Design the longest connecting block of a children's building kit. Each kit holds three, so the yearly need is 60,000.

Two lie across the robot, side by side, with their centres 12.5 mm apart. From the block's centre:

- a plate above with holes at 0, ±12.5 and ±25 mm, and a foot below with holes at 0 and ±12.5 mm. Their facing surfaces are 6.25 mm away and both are 3 mm thick. The holes narrow to 3.4 mm halfway through, but for one of 5.2 mm in the foot.
- side plates, 3 mm thick, at ±31.25 mm. An M3 × 10 screw comes through each on the block's long axis.

The third block is the spine of the tail, between side plates 12.5 mm apart, with holes like the upper plate's. A sensor plugs into one of its free faces with two oval pegs, 3.46 × 3.0 mm and 2.9 mm long, at ±6.25 mm.

The foot may press up with the robot's full 4.1 N. A child must be able to press the block in and pull it off many times, and the pitch of moulded plates scatters by about 0.1%.

The neighbours leave a bar 62.5 mm long and 12.5 mm square. Five pegs stand on each of two opposite sides, 2.9 mm long.

Over the 50 mm between end pegs, 0.1% is 0.05 mm, so round tight pegs would fight the plate. These are oval: 3.46 mm across the row, 0.06 mm tight, and 3.0 mm along it, free to shift. A child can rock the block in peg by peg.

Screw threads cut in plastic would wear with rebuilding. Each end therefore has a pocket for a steel M3 nut, with a V floor that centres it and two ribs that pinch it. An M3 nut may be anything from 5.32 to 5.5 mm across its flats. Ribs 5.42 mm apart would leave the narrowest 0.1 mm loose, to drop out while the child builds. These stand 5.28 mm apart: they pinch the narrowest nut by 0.04 mm, and the widest presses 0.11 mm into each rib.

The block is ABS, moulded hollow from both open faces, with 1.2 mm walls and a 1.6 mm middle web. Slides core the screw holes. Four rings through the web take the sensor's pegs. Their mouths are 3.55 mm wide for 2.1 mm, so they grip only a peg's end and release easily.

CAD program (CadQuery, mm):

```python
"""Long block, about its centre: x is its long axis, the pegs point along y (the brief's up and down), and the rings run along z."""

import math
import cadquery as cq

pitch = 12.5
half = pitch / 2
thick = 3  # every plate and strip
hole_d = 3.4
lead_in = 0.3
peg_tight = 0.06
oval_grip, oval_free = hole_d + peg_tight, hole_d - 0.4
ring_mouth_d, ring_mouth = 3.55, 2.1  # a block's ring grips only the end of a peg
draft_angle, shut_angle = 0.6, 3.5  # of walls, and of windows where the mould's halves shut on each other
cove = 0.6  # in the corners between walls and floors
block_wall, block_web = 1.2, 1.6
ring_d, nub_length, notch_d, side_notch_d = 5.9, 7.6, 4, 5
end_boss, end_boss_width, end_notch = 2.9, 6.4, 1.7
nut_slot, nut_slot_width, tip_room = 2.55, 5.7, 8  # for an ISO 4032 M3 nut and the end of its screw
nut_grip, nut_rib, nut_floor = 5.28, 0.9, 4.4  # two ribs pinch the nut's flats, 5.32 at the least, and a V floor stops it on the screw's axis
end_pocket_wall, end_pocket_depth = 1.1, 2.8
rib_gap, nut_cheek = 4.8, nut_slot_width / 2 + block_wall
nut_flats, nut_h = 5.5, 2.4


def lean(height, taper=draft_angle):
    """How far a drafted side moves over a height."""
    return height * math.tan(math.radians(taper))


def drafted(foot, top, z0, z1):
    """Joins an outline at z0 to its drafted outline at z1."""
    return (
        cq.Workplane("XY", origin=(0, 0, z0))
        .placeSketch(foot, top.moved(cq.Location((0, 0, z1 - z0))))
        .loft(ruled=True)
    )


def slab(x0, x1, y0, y1, z0, z1, taper=draft_angle):
    """A drafted block, or pocket, with its full size at z0."""
    inset = 2 * lean(abs(z1 - z0), taper)
    return (
        cq.Workplane("XY", origin=((x0 + x1) / 2, (y0 + y1) / 2, z0))
        .rect(x1 - x0, y1 - y0)
        .workplane(offset=z1 - z0)
        .rect(x1 - x0 - inset, y1 - y0 - inset)
        .loft(ruled=True)
    )


def boss(places, d, z0, z1):
    """Drafted round bosses, or cored holes, of diameter d at z0."""
    height = abs(z1 - z0)
    cone = cq.Solid.makeCone(d / 2, d / 2 - lean(height), height, cq.Vector(0, 0, z0), cq.Vector(0, 0, z1 - z0))
    return cq.Workplane("XY").pushPoints(places).eachpoint(lambda loc: cone.moved(loc))


def spaced(n):
    """n places a pitch apart, about the middle."""
    return [(k - (n - 1) / 2) * pitch for k in range(n)]


def both_ends(tool):
    return tool.union(tool.rotate((0, 0, 0), (0, 0, 1), 180))


n = 5

end, inner, floor = n * half, half - block_wall, block_web / 2
rings = [(x, 0) for x in spaced(n - 1)]
seat, slot = end - end_boss, nut_slot_width / 2
vee = nut_flats / math.sqrt(3) + 0.05
shoulder = vee - slot * math.tan(math.radians(30))

nut_ribs = (
    cq.Workplane("YZ", origin=(seat - (nut_h + nut_rib) / 2, 0, 0))
    .polyline([(nut_grip / 2, -shoulder - 0.5), (slot + 0.3, -shoulder - 0.5), (slot + 0.3, nut_flats / 2),
               (slot, nut_flats / 2), (nut_grip / 2, nut_rib)])
    .close()
    .extrude(nut_rib)
    .mirror("XZ", union=True)
)
nut_seat = (
    cq.Workplane("YZ", origin=(seat - nut_slot, 0, 0))
    .polyline([(-nut_cheek, -shoulder), (-nut_cheek, -nut_floor), (nut_cheek, -nut_floor), (nut_cheek, -shoulder),
               (slot, -shoulder), (0, -vee), (-slot, -shoulder)])
    .close()
    .extrude(nut_slot + 0.3)
    .intersect(slab(seat - nut_slot, end, -nut_cheek, nut_cheek, -floor, -nut_floor, taper=shut_angle))
    .union(nut_ribs)
)


def block_outline(inset):
    return cq.Sketch().rect(2 * (end - inset), 2 * (half - inset)).vertices().fillet(0.4 - inset)


def pocket_outline(grow):
    """The pocket inside the walls, ribs and end bosses, with its sides moved out by grow."""
    rib_end = rib_gap / 2 + grow
    boss_end = seat + grow
    return (
        cq.Sketch()
        .rect(2 * (end - block_wall + grow), 2 * (inner + grow))
        .push([(x, s * (rib_end + half) / 2) for x in spaced(n) for s in (1, -1)])
        .rect(block_wall - 2 * grow, half - rib_end, mode="s")
        .reset()
        .push([(s * (boss_end + end) / 2, 0) for s in (1, -1)])
        .rect(end - boss_end, end_boss_width - 2 * grow, mode="s")
        .reset()
        .vertices()
        .filter(lambda v: abs(v.Center().y) > inner - 0.1 or abs(v.Center().x) > seat + 0.1)
        .fillet(cove + 0.1 + grow)
    )


pocket = drafted(pocket_outline(0), pocket_outline(lean(half - floor)), floor, half)
pocket = pocket.cut(boss(rings, ring_d, floor, half))
for x, y in rings:
    pocket = pocket.cut(slab(x - nub_length / 2, x + nub_length / 2, -block_wall / 2, block_wall / 2, floor, half))
pocket = pocket.edges("<Z").fillet(cove - 0.1)

side_notches = (
    cq.Workplane("XZ", origin=(0, inner - 1, half))
    .pushPoints(rings)
    .circle(side_notch_d / 2)
    .extrude(-half)
    .mirror("XZ", union=True)
)

part = (
    drafted(block_outline(0), block_outline(lean(half)), 0, half)
    .cut(pocket)
    .cut(side_notches)
    .cut(boss(rings, ring_mouth_d, half, half - ring_mouth))
    .cut(boss(rings, hole_d, half - ring_mouth, 0))
)

w = end_pocket_wall
end_pocket = slab(seat + w, end - w, w - end_boss_width / 2, end_boss_width / 2 - w, half, half - end_pocket_depth)
end_notches = cq.Workplane("YZ", origin=(end - end_notch, 0, half)).circle(notch_d / 2).extrude(pitch)
nut_window = slab(seat - nut_slot, seat, -slot, slot, 0, floor + cove, taper=0)
cheeks = slab(end - half, seat + 1, slot, nut_cheek, floor, nut_flats / 2).mirror("XZ", union=True)
tip_slot = slab(end - tip_room, seat, -hole_d / 2, hole_d / 2, 0, floor, taper=0)
part = (
    part.cut(both_ends(end_pocket))
    .cut(both_ends(end_notches))
    .cut(both_ends(nut_window))
    .union(both_ends(cheeks))
    .cut(both_ends(tip_slot))
    .mirror("XY", union=True)
)

screw_hole = cq.Workplane("YZ", origin=(seat - 0.5, 0, 0)).circle(hole_d / 2).extrude(pitch)
part = part.union(both_ends(nut_seat)).cut(both_ends(screw_hole))

# Pegs that grip across their width, and can shift in their holes along x
pegs = (
    cq.Workplane("XZ", origin=(0, 0.5 - half, 0))
    .pushPoints([(x, 0) for x in spaced(n)])
    .ellipse(oval_grip / 2, oval_free / 2, rotation_angle=90)
    .extrude(thick + 0.4)
    .faces("<Y")
    .edges()
    .chamfer(lead_in)
    .mirror("XZ", union=True)
)

result = part.union(pegs)
```
